A carriage that carries a crane arm slides along two rails, and a bar hooked under each rail stops it from lifting. That hooked bar is drawn up against the underside of a 25 wide, 640 long side bar by eight M12 screws, at 90, 157, 224 and 291 either side of the middle. The distance between the two bars sets the play under the rail, which should be 0.3. Welded parts scatter, so the gap to be filled comes out anywhere from 0.2 to 2. The hooked bar is also shifted up to 0.75 sideways before tightening. Two liners screwed to it stand up past the joint on the rail's side, and push along whatever lies between the bars. The arm can pull one bar down with some 18 kN. Surroundings are wet and gritty; two per machine make 120 a year.

The gap is known only once the parts lie on the bench, so this is a strip picked by thickness, from 0.2 to 2, with 1 as the middle size. Stainless 304 sheet comes in such gauges. It also doesn't rust, and rust on a strip this thin would change the play.

One strip, 640 × 25, covers the side bar's full length and width. Loose washers at the screws would leave the joint open to grit between them, and could be lost or mixed at assembly.

The eight holes are 14.5. A 12 screw then has 1.25 of room all round, so the strip never stops the hooked bar from taking its 0.75 sideways. On either side of a hole 5.25 of metal is left. Laser cutting makes every thickness from the same drawing.

The part in FreeCAD (millimetres):

```python
"""Keeper shim."""

import FreeCAD as App
import Part
from FreeCAD import Vector

SIDES = (-1, 1)  # left, right
CLEAR = {6: 6.6, 8: 9, 10: 11, 12: 13.5, 16: 17.5, 20: 22, 24: 26}  # ISO 273 medium
CARRIAGE_L = 640
SIDE_BAR_W = 25
KEEPER_SHIM = 1
KEEPER_BOLT_XS = sorted(s * (90 + 67 * k) for s in SIDES for k in range(4))


def holes(shape, d, places):
    """Through holes along z."""
    box = shape.BoundBox
    tools = [Part.makeCylinder(d / 2, box.ZLength + 2, Vector(x, y, box.ZMin - 1)) for x, y in places]
    return shape.cut(tools)


shim = Part.makeBox(CARRIAGE_L, SIDE_BAR_W, KEEPER_SHIM, Vector(-CARRIAGE_L / 2, -SIDE_BAR_W / 2, 0))
shim = holes(shim, CLEAR[12] + 1, [(x, 0) for x in KEEPER_BOLT_XS])

result = shim
Part.show(result)
```
